- The final wheel of a small winding gearbox: it turns the shaft that winds two spring-loaded legs, at 15.5 rpm.
- Torque 37 mN m, always in one direction.
- Shaft: 2.6 mm seat with a flat 0.25 mm deep, which ends in a shoulder at x = 3.45 mm. The shaft enters from the right, with a taper from 2 to 2.6 mm, 0.4 mm long, ahead of the seat, and the wheel must neither slip nor creep on it.
- Driven by a 10-tooth pinion, module 0.5, 20°, profile shifted outward 0.35 module, at x = -1.9 to 3.45; centre distance 11.5 mm, reduction 3.6.
- Walls at x = ±3.6 mm. A slot 18 mm long and 5 mm wide, centred 4.45 mm below the axis, lets the wheel through the deck.
- The whole machine may weigh 14 g. Greased. Five are needed a year.

A reduction of 3.6 from ten teeth gives 36 teeth. With the profile shifted inward to suit the pinion, the wheel is 18.7 mm across. Where it passes the deck its chord is 16.4 mm, so the 18 mm slot clears it by 0.8 mm at each end.

There is only one row of teeth, so a hob can run straight through. That allows acetal, turned and hobbed on its own bore, which keeps the teeth true to the shaft.

The tooth force is 37 / 9 = 4.1 N, and a 1.6 mm face is enough. A 4 mm hub extends to x = 3.45, where it meets the shaft's shoulder, and gives 4.25 mm of seat in all. The bore is broached to a D, 0.03 mm under the shaft, so the flat carries the torque and the press fit holds the wheel in place. The shaft's own taper starts it, so the bore has no lead-in and its end is square at x = 3.45. A lead-in of 0.15 mm would be 2.87 mm wide and take in the whole 2.6 mm shoulder, which would then stop about 0.14 mm inside the hub, on the cone.

Five 4.6 mm holes lighten the disc and leave 1.1 mm of rim under the tooth roots.

The model, in CadQuery:

```python
"""Output gear. Its z is the brief's x, with z = 0 at x = 0."""

from math import acos, cos, degrees, pi, radians, sin, sqrt, tan
import cadquery as cq

WALL_IN = 3.6
END_PLAY = 0.15
PRESS_BROACHED = 0.03
MESHES = [(0.3, 1, 16), (0.3, 12, 24), (0.3, 9, 27), (0.4, 10, 30), (0.5, 10, 36), (0.5, 10, 36)]
PRESSURE = 20
SHIFT, BACKLASH, STUB, DEDENDUM = 0.35, 0.25, 0.85, 1.25  # in modules: pinions are shifted out and stubbed, wheels shifted in
WHEEL_SEAT = 2.6
SHAFT_FLAT = 0.25
OUTPUT_HUB = 4
INSIDE = WALL_IN - END_PLAY
FACES = [((-0.7, 0.7), (-2.4, -0.7)), ((-1.9, -1), (-1, INSIDE)), ((2.5, INSIDE), (0.8, 2.5)),
         ((0.9, 2.2), (-INSIDE, 0.9)), ((-3.3, -1.9), (-1.9, INSIDE)), ((-0.8, 0.8), None)]
WHEEL_HOLES, WHEEL_HOLE_D, WHEEL_HOLE_R = 5, 4.6, 4.8  # lighten the output wheel


def polar(r, angle):
    return (r * cos(radians(angle)), r * sin(radians(angle)))


def tooth_outline(m, teeth, shift, tip=None, thin=None):
    """Involute outline with a tooth on +x; tip is its radius, and thin what each tooth gives to the backlash."""
    pitch, press = m * teeth / 2, radians(PRESSURE)
    base, root = pitch * cos(press), pitch + m * (shift - DEDENDUM)
    tip = tip or pitch + m * (shift + (STUB if shift > 0 else 1))
    thick = (pi / 2 + 2 * shift * tan(press) - (thin / m if thin else BACKLASH / 2)) / teeth + tan(press) - press
    start = max(base, root)
    radii = [start + (tip - start) * share for share in (0, 0.15, 0.4, 0.7, 1)]
    halves = [degrees(thick - tan(acos(base / r)) + acos(base / r)) for r in radii]
    places = [360 * k / teeth for k in range(teeth)]
    outline = cq.Workplane("XY").moveTo(*polar(root, -halves[0]))
    for at, after in zip(places, places[1:] + [360]):
        rising = [polar(r, at - half) for r, half in zip(radii, halves)]
        falling = [polar(r, at + half) for r, half in zip(radii, halves)][::-1]
        if root < base:
            outline = outline.lineTo(*rising[0])
        outline = (
            outline.spline(rising[1:], includeCurrent=True)
            .threePointArc(polar(tip, at), falling[0])
            .spline(falling[1:], includeCurrent=True)
        )
        if root < base:
            outline = outline.lineTo(*polar(root, at + halves[0]))
        outline = outline.threePointArc(polar(root, (at + after) / 2), polar(root, after - halves[0]))
    return outline.close()


def d_section(d):
    """A circle with a flat toward +x."""
    flat = d / 2 - SHAFT_FLAT
    half = sqrt((d / 2) ** 2 - flat**2)
    return (
        cq.Workplane("XY")
        .moveTo(flat, -half)
        .lineTo(flat, half)
        .threePointArc((-d / 2, 0), (flat, -half))
        .close()
    )


wheel_from, wheel_to = FACES[5][0]
bore = WHEEL_SEAT - PRESS_BROACHED
wheel = (
    tooth_outline(MESHES[5][0], MESHES[5][2], -SHIFT)
    .polarArray(WHEEL_HOLE_R, 0, 360, WHEEL_HOLES)
    .circle(WHEEL_HOLE_D / 2)
    .extrude(wheel_to - wheel_from)
    .translate((0, 0, wheel_from))
)
hub = cq.Workplane("XY").circle(OUTPUT_HUB / 2).extrude(INSIDE)
gear = wheel.union(hub)
gear = gear.cut(d_section(bore).extrude(INSIDE, both=True))  # left square at the hub's end, which meets the shaft's shoulder

result = gear
```
